We need a folding blade for a two-blade drone propeller that turns clockwise, seen from above. It swings on a vertical pivot 41 mm from the shaft. There a bronze bush, 12 mm outside and 10 long, runs on a fixed sleeve. Washers of 20 mm diameter bear on the blade's root above and below, 10 mm apart.

A propeller must lift 63 N at about 2,900 rpm in the hover and 150 N at 4,500 rpm, for at most 5 N·m. The next rotor's shaft is 814 mm away and has a propeller of the same size, so the tip must stay well within 407 mm of its own shaft.

It works in spray, dust and sun. Yearly need: 12,000.

Lift wants a large disc, so the blade reaches 340 mm from its pivot, 381 from the shaft. That leaves 52 mm to the next disc. It is moulded in PA6-GF30 round the bush and gated at the root, so that the fibres lie along the pull.

A blade of about 63 g, centred 174 mm from the shaft, pulls 2.4 kN at 4,500 rpm. The eye, 24 mm across and 10 thick, has 6 mm each side of the bush: 120 mm² at a mean of 20 MPa. The peak at the bore is several times that and needs a spin test. Shallow pockets core the eye only towards the shank, which leaves those two sides whole.

A round-edged shank leaves the eye at its full width and becomes an aerofoil over 50 mm. Seen from above, the chord grows to 57 mm and narrows to 15 at the tip. The pitch falls from 19° to 6° as the speed rises outward. The trailing edge is 0.9 mm thick, so that it fills.

CAD program (build123d, mm):

```python
"""Blade CW. The origin is on the pivot, 41 mm from the shaft, midway up the root; x runs out to the tip and z up."""

import math
from build123d import *

DRAFT = 1
BUSH_D, ROOT_POCKET, ROOT_POCKET_DEPTH, ROOT_POCKET_ANGLE = 12, (7.8, 10.2), 2.5, 140  # the eye is cored only on the side of the shank
ROOT_D = 24
ROOT_T = 10
TRAILING_EDGE, BLADE_CAMBER = 0.9, 0.04
SHANK_L, SHANK_ROUNDING = 50, 0.3  # the shank, a round-edged bar, leaves the eye at its full width and becomes the aerofoil over this length
BLADE_ROWS = [(0, 11.5, -11.5, 5.6, 0), (18, 13, -16, 5.4, 5), (38, 16, -26, 5, 14), (62, 18, -34, 4.7, 19), (90, 20, -37, 4.4, 18), (130, 20, -35, 4.2, 15),
              (190, 18, -29, 3.6, 11), (250, 15, -22, 3, 9), (305, 12, -15, 2.3, 7), (330, 10, -12, 2, 6), (340, 6, -9, 1.6, 6)]
Z = Vector(0, 0, 1)
ON_FLOOR = (Align.CENTER, Align.CENTER, Align.MIN)
CUT = Mode.SUBTRACT


def tan(degrees):
    return math.tan(math.radians(degrees))


def outline(points, plane=Plane.XY, r=0, inset=0):
    """A polygon with rounded corners."""
    if sum(a[0] * b[1] - b[0] * a[1] for a, b in zip(points, points[1:] + points[:1])) < 0:
        points = points[::-1]
    with BuildSketch(plane) as sketch:
        Polygon(*points, align=None)
        if inset:
            offset(amount=-inset, kind=Kind.INTERSECTION)
        if r:
            fillet(sketch.vertices(), r)
    return sketch.sketch


def boss(at, way, d, length, draft=0, mode=Mode.ADD):
    """A round pad from a point, or from each of a list, along a direction; it narrows by its draft."""
    with Locations(*[Plane(point, z_dir=way) for point in (at if isinstance(at, list) else [at])]):
        if draft:
            Cone(d / 2, d / 2 - length * tan(draft), length, align=ON_FLOOR, mode=mode)
        else:
            Cylinder(d / 2, length, align=ON_FLOOR, mode=mode)


def bore(at, way, d, length, draft=0):
    boss(at, way, d, length, draft, CUT)


def blade_point(row, hand, share, side):
    """A point of a cambered NACA section: share of the chord from the leading edge, on the upper (1) or lower (-1) side."""
    x, lead, trail, thick, pitch = row
    aerofoil = 5 * (0.2969 * share ** 0.5 - 0.126 * share - 0.3516 * share ** 2 + 0.2843 * share ** 3 - 0.1036 * share ** 4)
    shank, blend = (4 * share * (1 - share)) ** SHANK_ROUNDING / 2, min(x / SHANK_L, 1)
    half = thick * (shank + (aerofoil - shank) * blend) + share * TRAILING_EDGE / 2
    camber = BLADE_CAMBER * min(pitch / 6, 1) * (lead - trail) * (4 * share * (1 - share) - 0.7)
    y = lead + (trail - lead) * share
    return Vector(x, hand * y, y * tan(pitch) + camber + side * half)


hand = -1

shares = (1, 0.8, 0.6, 0.4, 0.22, 0.1, 0.025)
sections = []
for row in BLADE_ROWS:
    points = [*[blade_point(row, hand, s, 1) for s in shares], blade_point(row, hand, 0, 0), *[blade_point(row, hand, s, -1) for s in shares[::-1]]]
    sections.append(Face(Wire([Edge.make_spline(points, parameters=list(range(len(points)))), Edge.make_line(points[-1], points[0])])))
with BuildPart() as wing:
    loft(sections)
    for way in (Z, -Z):
        boss((0, 0, 0), way, ROOT_D, ROOT_T / 2, DRAFT)
        (near, far), top, floor = ROOT_POCKET, way.Z * ROOT_T / 2, way.Z * (ROOT_T / 2 - ROOT_POCKET_DEPTH)
        pocket = outline([(near, top), (near + 0.3, floor), (far - 0.3, floor), (far, top)], Plane.XZ)
        revolve(pocket.rotate(Axis.Z, -ROOT_POCKET_ANGLE / 2), Axis.Z, ROOT_POCKET_ANGLE, mode=CUT)
    bore((0, 0, -ROOT_T), Z, BUSH_D, 2 * ROOT_T)

result = wing.part
```
